- Joins three legs to the central post of a table ornament. Datum: the plane of the leg tops, on the post's axis.
- Legs: at 120 degrees, centred 19.75 mm from the axis. Each top is 9.53 mm wide and 10.5 mm deep radially, with a radial slot 4 mm wide and 12 mm deep, open at the top.
- A 3.1 mm cross hole in each leg, 6.5 mm below the datum, takes a 3 mm rivet.
- Post: a flat foot 29 mm across stands on top. Its M8 stud, 16 mm long, takes a 0.5 mm washer and a 6.8 mm nut from below, tightened with a socket.
- Worst load: 79 N upward at one toe, 114 mm outside its rivet.
- Dry rooms, dark finish.
- 200 a year; no casting patterns.

The toe load tries to swing each leg about its rivet, so the hub needs a face for the leg top to press on and something for the rivet to hold.

- **Form:** a plate with a tongue under each corner. It is cut from S235 plate and milled, which needs no pattern, then blackened.
- **Tongues:** 3.9 mm wide in the 4 mm slot, so a leg cannot twist. They are 11.8 mm long in a 12 mm slot, so the leg top meets the plate before the tongue bottoms.
- **Strength:** the rivet pulls down with about 2 kN. The 3.75 mm of tongue below its hole shears over 2 × 3.75 × 3.9 = 29 mm², about 70 MPa.
- **Plate:** 6 mm thick, which leaves 2.7 mm of stud beyond the nut. Its corners are 12 mm wide, cover the leg tops and end flush with their outer faces.
- **Centre:** an 8.2 mm hole centres the stud. The tongues start 14.5 mm from the axis, which leaves room for the socket.

The part in FreeCAD (millimetres):

```python
"""Hub. Its top is z = 0, so the brief's datum, the leg tops, is at z = -6; a tongue hangs under each corner."""

import math

import FreeCAD as App
import Part
from FreeCAD import Vector

LEG_ANGLES = (0, 120, 240)
HUB_R, HUB_T, HUB_CORNER_W, HUB_CORNER_R, HUB_EDGE_R = 25, 6, 12, 2, 1.5
HUB_HOLE = 8.2  # centres the post's stud
FORK_W, FORK_L, FORK_PLAY, FORK_END_GAP = 4, 12, 0.1, 0.2
RIVET_HOLE = 3.1
RIVET_DROP = 6.5
LEG_W, LEG_D = 9.53, 10.5
LEG_X = HUB_R - LEG_D / 2
TONGUE_W, TONGUE_L = FORK_W - FORK_PLAY, FORK_L - FORK_END_GAP
ORIGIN, Z_AXIS = Vector(0, 0, 0), Vector(0, 0, 1)


def hub_outline():
    points = []
    for a in LEG_ANGLES:
        c, s = math.cos(math.radians(a)), math.sin(math.radians(a))
        for side in (-1, 1):
            x, y = HUB_R, side * HUB_CORNER_W / 2
            points.append(Vector(x * c - y * s, x * s + y * c, -HUB_T))
    return points


points = hub_outline()
outline = Part.makePolygon(points + points[:1])
hub = Part.Face(outline).extrude(Vector(0, 0, HUB_T))

corners = [e for e in hub.Edges if abs(e.Vertexes[0].Z - e.Vertexes[-1].Z) > HUB_T / 2]
hub = hub.makeFillet(HUB_CORNER_R, corners)
rim = [e for e in hub.Edges if all(abs(v.Z) < 1e-6 for v in e.Vertexes)]
hub = hub.makeFillet(HUB_EDGE_R, rim)
hub = hub.cut(Part.makeCylinder(HUB_HOLE / 2, HUB_T + 2, Vector(0, 0, -HUB_T - 1)))

tongue = Part.makeBox(
    LEG_D, TONGUE_W, TONGUE_L,
    Vector(LEG_X - LEG_D / 2, -TONGUE_W / 2, -HUB_T - TONGUE_L),
)
tongues = [tongue.rotated(ORIGIN, Z_AXIS, a) for a in LEG_ANGLES]
hub = hub.multiFuse(tongues).removeSplitter()

rivet = Part.makeCylinder(
    RIVET_HOLE / 2, LEG_W,
    Vector(LEG_X, -LEG_W / 2, -HUB_T - RIVET_DROP), Vector(0, 1, 0),
)
for a in LEG_ANGLES:
    hub = hub.cut(rivet.rotated(ORIGIN, Z_AXIS, a))

result = hub
Part.show(result)
```
